We need one connecting piece for four places in a submarine's dry, slightly damp hull: two join a servo's horn to a control arm, and two join a control arm to a slide switch. That makes 8,000 a year.

Datum: the cross hole of a swivelling connector on the control arm. The hole is 2.1 mm, through a body 6 mm across, with a set screw from below, the side on which the other end's hole lies. The other end must drop into a hole 55 mm away, square to the first. On the servo this is a 2.05 mm hole through a horn whose faces lie 3.3 and 5.8 mm below the cross hole's centreline. On the switch it is a blind 2.1 mm hole that starts 2.8 mm from that line and ends at 7.8.

The servo's stall torque is 0.3 N m on an 11 mm horn that swings up to 39° each way, so 27 N at neutral. At full throw toward the control arm the link slants 5° and the lever shrinks to 7.9 mm: 38 N, push or pull. Fitters must be able to set the neutral position.

One bend is enough: a straight wire for the connector, and a leg for the horn or the knob. I bend it from 2 mm stainless 304 wire, which fills both kinds of hole with little play and does not rust.

The leg is 7 mm long from the wire's centreline. It passes the horn by 1.2 mm, yet stops 0.8 mm short of the switch's blind end, so the same piece serves all four places. The bend's 2.5 mm centreline radius ends before either hole begins, and only straight wire turns in them.

The other end runs 5 mm past the connector's centre, 2 mm beyond its body, which leaves something to shift when the neutral is set.

Pushed with 38 N, the leg is loaded 4.55 mm off the line: 173 N mm over 0.785 mm³ is 220 MPa, and the thrust itself adds 12. Soft 304 starts to yield at about 205 MPa, so its skin gives a little at full throw. The wire does not fold: that takes 205 MPa over the plastic modulus of 1.33 mm³, or 273 N mm. Buckling would take nearly 500 N.

The part in CadQuery (millimetres):

```python
"""Link."""

import cadquery as cq

WIRE_D = 2
WIRE_BEND = 2.5
LINK_L, LINK_LEG = 55, 7

path = (
    cq.Workplane("YZ")
    .moveTo(5, 0)
    .lineTo(-LINK_L + WIRE_BEND, 0)
    .tangentArcPoint((-LINK_L, -WIRE_BEND), relative=False)
    .lineTo(-LINK_L, -LINK_LEG)
)

result = cq.Workplane("XZ", origin=(0, 5, 0)).circle(WIRE_D / 2).sweep(path)
```
